Design one half of the hollow float that steers a pool cleaner. The two halves meet on the float's centre plane and close round a lug on the cleaner.

- Datum: the hinge axis, square to the centre plane.
- Lug: a ring, 30.2 mm bore flaring to 33.2 mm at its faces, 36.4 mm outside, 17 mm wide. A neck 12 mm thick and 23 mm deep joins it to the cleaner.
- The float hinges from 58° below to 30° above a middle position, which lies 6° below the line of the neck, and must stop there by itself.
- The whole float lifts with about 2 N in water, most of it far from the hinge.
- The inside must stay dry for good. The halves never need to come apart, and the seam is yours to define.
- Owners grab it: 50 N up or sideways, 135 mm from the hinge.
- Reach: at most 205 mm from the hinge.
- Room: the cleaner's wall stands 21.5 mm from the hinge axis, and a wheel turns above the arm. Measured square to the neck, the wheel's underside is 30 mm above the hinge axis and rises to 63 mm at its rim, 66 mm further out.
- Sun and chlorinated water; 30,000 of this half a year.

A dry room for life means a welded seam, and ASA welds well and stands the sun. The half is injection moulded, with walls of about 2.7 mm that lean in from the seam for draft.

A slim arm carries a broad pod whose far end is about 180 mm from the hinge, so the lift acts on a long lever. Round the dry room runs a tongue, 1.2 by 1.2 mm, that locates the other half. A pointed ridge on it, 0.6 mm high, melts under ultrasound and closes the seam.

At the hinge a hollow pin, 29.6 mm across with a 25 mm bore, enters the lug from the side, and a groove round it takes the lug's ring. The pin has its own weld ridge, so the halves also join inside the lug. A slot lets the neck pass, and its two ends are the hinge stops. At 50 N up the lug's neck presses on the upper one with about 50 × 135 / 17 = 400 N, shared by both halves.

That is too much for the 2.3 mm wall that the rest of the hinge has. The neck meets the slot's end aslant, so about 110 N of each half's 200 N bends the wall there outward, 5.8 mm from its root: over some 11 mm of root, 2.3 mm would see 110 × 5.8 / (11 × 2.3² / 6) = about 66 MPa, where ASA yields near 45 MPa. So from the slot's upper end round to the arm the wall is 2 mm thicker, out to a radius of 23 mm, which brings it to 110 × 5.8 / (11 × 4.3² / 6) = about 19 MPa. The other half needs the same. It still clears the cleaner's wall at 21.5 mm: at the upper stop its end lies on the neck, 11.5 mm above the hinge axis, and so reaches √(23² − 11.5²) = 19.9 mm towards the cleaner.

CAD program (build123d, mm):

```python
"""Float shell near."""

import functools
import math
from build123d import *

LEAN = 45
PLAY = 0.3  # a side, so that sand washes out
LUG_T = 12
LUG_D, LUG_W, LUG_FLARE, LUG_NECK = 36.4, 17, 1.5, 23
ARM_RISE, FLOAT_DOWN, FLOAT_UP = 39, 58, 30
HINGE_D, HINGE_W, HINGE_BORE, HINGE_BELL = 42, 32, 25, 37
STOP_PAD = 2  # by which the wall at the upper stop is thicker, so that a lift of 50 N doesn't bend it open
TRUNNION_D, FLOAT_WALL, TONGUE_W, TONGUE_H = 29.6, 2.7, 1.2, 1.2
DIRECTOR_W, DIRECTOR_H, COLLAPSE = 0.8, 0.6, 0.4  # the energy director of the weld, and how far the halves close as it melts
MELT_GAP = DIRECTOR_H - COLLAPSE  # which the melt fills
BACK = ((0, 19.5, 0, -4, 13.5, 9, 2.6), (62, 21.5, 62, -3, 13, 9, 2.6), (94, 23, 93, -1, 14, 9, 2.6), (119, 25, 114, 6, 30, 7, 4),
        (148, 24, 137, 6, 46, 7, 4.5), (169, 1, 155, -11, 46, 7, 4.5), (179, -19, 167, -29, 43, 5, 4.5),
        (181.5, -24.5, 172.5, -31.5, 26, 4, 3.5), (181.5, -29.5, 179, -31.5, 2.5, 1.5, 2.4))
WAISTBAND = ((88, 13, 88, 7, 2.5, 2, 2.4), (102, 17, 97, 1, 13, 4, 3.5), (120, 19, 111, -1, 27, 4, 4.5), (146, 19, 128, -5, 42, 4, 5),
             (165, -1, 143, -21, 42, 4, 5), (176, -21, 160, -35, 38, 3.5, 5), (177, -27, 166, -37, 22, 3, 4), (175.5, -33.5, 172.5, -36.5, 2.5, 1.2, 2.4))
BELLY = ((80, 10, 80, 5, 2.5, 1.5, 2.4), (98, 12, 92, -5, 9, 4, 3), (117, 12, 105, -17, 22, 5, 3.2), (140, 10, 122, -29, 37, 5, 3.3),
         (158, -8, 139, -38, 37, 5, 3.3), (170, -25, 154, -41, 32, 4, 3.3), (170, -31.5, 160, -41.5, 18, 3, 3), (168.5, -37.5, 165.5, -40.5, 2.5, 1.2, 2.4))


def polar(r, degrees):
    return r * math.cos(math.radians(degrees)), r * math.sin(math.radians(degrees))


def turned(*points, plane=Plane.XZ):
    """A half section (radius, height) to revolve; a third number rounds that corner."""
    with BuildSketch(plane) as half:
        Polygon(*[p[:2] for p in points], align=None)
        for r, z, radius in (p for p in points if len(p) == 3):
            fillet(half.vertices().sort_by_distance((r, z, 0))[0], radius)
    return half.sketch


def fair(rows, count=44):
    """Sections at even steps on the fair curve that the given ones shape."""
    mix = lambda a, b, f: [u + (v - u) * f for u, v in zip(a, b)]
    for _ in range(5):
        rows = [rows[0], *[mix(a, b, f) for a, b in zip(rows, rows[1:]) for f in (0.25, 0.75)], rows[-1]]
    steps = [math.dist(a[:5], b[:5]) for a, b in zip(rows, rows[1:])]
    out = []
    for i in range(count):
        s, k = i * sum(steps) / (count - 1), 0
        while k < len(steps) - 1 and s > steps[k]:
            s, k = s - steps[k], k + 1
        out.append(mix(rows[k], rows[k + 1], s / steps[k]))
    return out


def hollowed(rows, roof):
    """The sections of the room inside a tier; a lower tier has less of a roof, and opens into the one above."""
    out = []
    for k, (x0, z0, x1, z1, half, crown, full) in enumerate(rows):
        before, after = rows[max(k - 1, 0)], rows[min(k + 1, len(rows) - 1)]
        top, down = Vector(x0, z0), Vector(x1 - x0, z1 - z0)
        unit = down.normalized()
        run = math.dist(before[:4], after[:4]) / math.sqrt(2)
        flare = math.atan2(after[4] - before[4], run)
        wall = min(1.1 * FLOAT_WALL, down.length / 2 - 1)
        top += Vector(-unit.Y, unit.X) * FLOAT_WALL * math.sin(flare)
        a, b = top + unit * wall * roof, top + down - unit * wall
        out.append((a.X, a.Y, b.X, b.Y, max(half - FLOAT_WALL * math.cos(flare), 5), crown * (b - a).length / down.length, full))
    return out


def float_section(x0, z0, x1, z1, half, crown, full):
    """Half a section of the float, from a little beyond the seam on top round to the same below; it leans in from the seam, for draft."""
    top, down = Vector(x0, 0, z0), Vector(x1 - x0, 0, z1 - z0)
    points = []
    for k in range(19):
        c, s = polar(1, 12 * k - 18)
        n, depth = (2.1, crown) if c > 0 else (full, down.length - crown)
        r = (abs(c) ** n + abs(s) ** n) ** (-1 / n)
        points.append(top + down.normalized() * (crown - r * c * (depth - min(0.04 * half, 0.3 * depth) * r * s)) + Vector(0, half * r * s, 0))
    return Wire([Edge.make_spline(points, parameters=list(range(len(points)))), Edge.make_line(points[-1], points[0])])


def tier(rows):
    return Solid.make_loft([float_section(*row) for row in fair(rows)])


NECK_AT = 180 + LEAN - ARM_RISE  # the way from the hinge along the lug's neck to the cleaner, as the float sees it


@functools.cache
def float_forms():
    """The outside of one half of the float, and its dry room."""
    outer, side = HINGE_D / 2, HINGE_W / 2
    with BuildPart() as outside:
        for rows in (BACK, WAISTBAND, BELLY):
            add(tier(rows))
        revolve(turned((0, -6), (outer + 0.15, -6), (outer - 0.4, side, 1), (0, side), plane=Plane.XY), Axis.Y)
        # Thicker wall from the upper stop round to the arm; the slot for the neck trims its end
        with BuildPart():
            end, reach = LUG_W / 2 + FLOAT_WALL, LUG_NECK / 2 - PLAY
            revolve(turned((0, -6), (outer + STOP_PAD + 0.15, -6), (outer + STOP_PAD - 0.3, end, 1), (0, end), plane=Plane.XY), Axis.Y)
            x, z = polar(1, NECK_AT - FLOAT_UP - 90)
            split(bisect_by=Plane((x * reach, 0, z * reach), z_dir=(x, -0.02, z)))
        split(bisect_by=Plane.ZX)
    with BuildPart() as room:
        for rows, roof in ((BACK, 1), (WAISTBAND, 0.4), (BELLY, 0.2)):
            add(tier(hollowed(rows, roof)))
        revolve(turned((0, -side), (outer - 0.1, -side), (outer + 0.9, side), (0, side), plane=Plane.XY), Axis.Y, mode=Mode.SUBTRACT)
    return outside.part, room.part


def seam_line(room, offset):
    """The line that runs round the dry room at a distance, in the plane of the seam."""
    seam = section(room, Plane.ZX).face().outer_wire().offset_2d(offset)
    return Edge.make_spline([seam @ (k / 360) for k in range(360)], periodic=True)


def director(middle, count=360, span=15):
    """The energy director: a pointed ridge along the middle of the tongue."""
    line = [middle @ (k / count) for k in range(count)]
    across = [(line[(k + 1) % count] - line[k - 1]).cross(Vector(0, 1, 0)).normalized() * DIRECTOR_W / 2 for k in range(count)]
    rails = []
    for side, high in ((-1, 0), (0, DIRECTOR_H), (1, 0)):
        points = [line[k % count] + across[k % count] * side - Vector(0, TONGUE_H + high, 0) for k in range(count + 1)]
        rails.append([Edge.make_spline(points[k:k + span + 1], parameters=list(range(span + 1))) for k in range(0, count, span)])
    return Solid(Shell([Face.make_surface_from_curves(a, b) for k in range(3) for a, b in zip(rails[k - 1], rails[k])])).fix()


tongue = True

outside, room = float_forms()
bore, side, cheek = HINGE_BORE / 2, HINGE_W / 2, LUG_T / 2 + PLAY
trunnion, wall, deep = TRUNNION_D / 2, LUG_D / 2 + 1.5 * PLAY, LUG_W / 2 + PLAY
step = Face(Wire([seam_line(room, TONGUE_W + (0 if tongue else 0.1))]))
with BuildPart() as shell:
    add(outside)
    if tongue:
        extrude(step, amount=TONGUE_H, dir=(0, -1, 0))
    else:
        extrude(step, amount=TONGUE_H + MELT_GAP, dir=(0, 1, 0), mode=Mode.SUBTRACT)
    add(room, mode=Mode.SUBTRACT)
    # Bell-mouthed eye, and round it the groove in which the cleaner's lug turns
    revolve(turned((0, 0), (bore, 0), (bore + 0.3, side / 2, 14), (HINGE_BELL / 2, side), (0, side), plane=Plane.XY), Axis.Y, mode=Mode.SUBTRACT)
    revolve(turned((trunnion, 0), (wall, 0), (wall - 0.2, deep), (trunnion + LUG_FLARE, deep), (trunnion + 0.05, cheek), plane=Plane.XY), Axis.Y, mode=Mode.SUBTRACT)
    # Slot for the neck of the lug; its ends are the stops of the hinge
    with BuildSketch(Plane.XZ):
        ends = [(NECK_AT - FLOAT_UP, -90), (NECK_AT + FLOAT_DOWN, 90)]
        (a, b), (d, c) = [[Vector(polar(r, way)) + Vector(polar(LUG_NECK / 2, way + off)) for r in (10, HINGE_D)] for way, off in ends]
        Polygon(a, b, c, d, polar(10, NECK_AT + (FLOAT_DOWN - FLOAT_UP) / 2), align=None)
        Circle(trunnion + 1.5, mode=Mode.SUBTRACT)
    extrude(amount=-cheek, mode=Mode.SUBTRACT)
    # Energy directors round the dry room and on the trunnion, as moulded: their tips melt as the halves close, and fill the gap over them
    middle = (bore + trunnion) / 2
    if tongue:
        add(director(seam_line(room, TONGUE_W / 2)))
        revolve(turned((middle - DIRECTOR_W / 2, 0), (middle + DIRECTOR_W / 2, 0), (middle, -DIRECTOR_H), plane=Plane.XY), Axis.Y)
    else:
        revolve(turned((middle - TONGUE_W / 2, 0), (middle + TONGUE_W / 2, 0), (middle + TONGUE_W / 2, MELT_GAP), (middle - TONGUE_W / 2, MELT_GAP), plane=Plane.XY), Axis.Y, mode=Mode.SUBTRACT)

result = shell.part
```
